- Finger wheel that tilts the prism of a compass sight, used with wet or gloved hands.
- Datum: the prism box's right side, on its tilt axis. An 8.0 mm bore runs 28 mm inward from there before it meets the axle's head; an M3 set screw reaches the bore 4 mm in.
- Sun-shade arms can lie 0.5 mm beyond the datum, from 9.5 mm above the axis upward.
- Load: 20 N from a finger, in any direction on the rim.
- Room: up to 30 mm outward from the datum.
- Exposed to salt spray and sun; non-magnetic.
- Yearly need: 300.

A wheel big enough for gloves reaches above the shade arms' lower edge: its radius is 14 mm, and the arms begin 9.5 mm above the axis. So it cannot sit against the box. A neck carries it outward, and its inner face stands 14.5 mm from the box, which also leaves room for fingertips.

It is turned in one piece from brass C360. The rim is 28 mm across and 7 mm wide, with a diamond knurl 0.4 mm deep for grip. The neck is 5 mm across, thickened to 11 mm for the last 3 mm before the wheel. A 20 N push at mid-rim bends the neck at the box with 20 × 18 / 12.3 = 29 MPa.

The spigot is 7.96 mm across and 10 mm long, well short of the axle's head. The set screw bears on a flat 0.5 mm deep and 4 mm long, which carries the torque and keeps the wheel from pulling out.

The model, in build123d:

```python
"""Wheel. It tilts the prism: a set screw in the box bears on its spigot's flat.

z = 0 is the wheel's inner face, and z points outward; the datum, the box's right side, lies at z = -14.5.
SET_X and WHEEL_X are measured from the middle of the box, which is BOX_W wide.
"""

from math import degrees
from build123d import *

RUN = 0.04
EDGE = 0.5  # chamfer on turned edges
KNURL_DEPTH = 0.4
WHEEL_KNURLS = 48
BOX_W = 50
SET_X = 21
FLAT_DEPTH = 0.5
FLAT_W = 4
WHEEL_D, WHEEL_T, WHEEL_X, WHEEL_HUB_D, WHEEL_HUB_L, WHEEL_NECK_D = 28, 7, 39.5, 11, 3, 5
SPIGOT_D = 8
SPIGOT_L = 10
UP, DOWN = (Align.CENTER, Align.CENTER, Align.MIN), (Align.CENTER, Align.CENTER, Align.MAX)


def path(*points):
    """A line through (x, y) points; a third number is the radius of the arc that ends there, positive if clockwise."""
    with BuildLine() as line:
        for a, b in zip(points, points[1:]):
            RadiusArc(a[:2], b[:2], b[2]) if len(b) > 2 else Line(a[:2], b)
    return line.wire()


def shape(*points, rounds=None):
    """The face inside a path; rounds gives the radius at the corners of those numbers."""
    with BuildSketch() as sketch:
        make_face(path(*points, points[0]).edges())
        for corner, radius in (rounds or {}).items():
            fillet(sketch.vertices().sort_by_distance(points[corner][:2])[0], radius)
    face = sketch.face()
    return face if face.normal_at().Z > 0 else -face


def knurl(d, start, end, count):
    """A diamond knurl: V grooves of both hands, at 45 degrees."""
    r = d / 2
    notch = Pos(0, 0, start) * shape((r - KNURL_DEPTH, 0), (r + 0.1, -KNURL_DEPTH - 0.1), (r + 0.1, KNURL_DEPTH + 0.1))
    for hand in 1, -1:
        with PolarLocations(0, count):
            add(Solid.extrude_linear_with_rotation(notch, (0, 0, start), (0, 0, end - start), hand * degrees((end - start) / r)), mode=Mode.SUBTRACT)


def flat(r, top, width):
    """A flat on the +y side of a shaft, r from its axis."""
    with Locations((0, r, top)):
        Box(SPIGOT_D, SPIGOT_D, width, align=(Align.CENTER, Align.MIN, Align.MAX), mode=Mode.SUBTRACT)


def rim(part, z):
    """The round edges at that height, from the inside outward."""
    return part.edges().filter_by(GeomType.CIRCLE).filter_by_position(Axis.Z, z - 0.01, z + 0.01).sort_by(SortBy.RADIUS)


knurled = True

neck = WHEEL_X - BOX_W / 2
with BuildPart() as part:
    Cylinder(WHEEL_D / 2, WHEEL_T, align=UP)
    chamfer(rim(part, 0) + rim(part, WHEEL_T), EDGE)
    Cylinder(WHEEL_HUB_D / 2, WHEEL_HUB_L, align=DOWN)
    Cylinder(WHEEL_NECK_D / 2, neck, align=DOWN)
    with Locations((0, 0, -neck)):
        Cylinder((SPIGOT_D - RUN) / 2, SPIGOT_L, align=DOWN)
    chamfer(rim(part, -neck - SPIGOT_L), EDGE)
    flat(SPIGOT_D / 2 - FLAT_DEPTH, SET_X - WHEEL_X + FLAT_W / 2, FLAT_W)
    if knurled:
        knurl(WHEEL_D, 0, WHEEL_T, WHEEL_KNURLS)

result = part.part
```
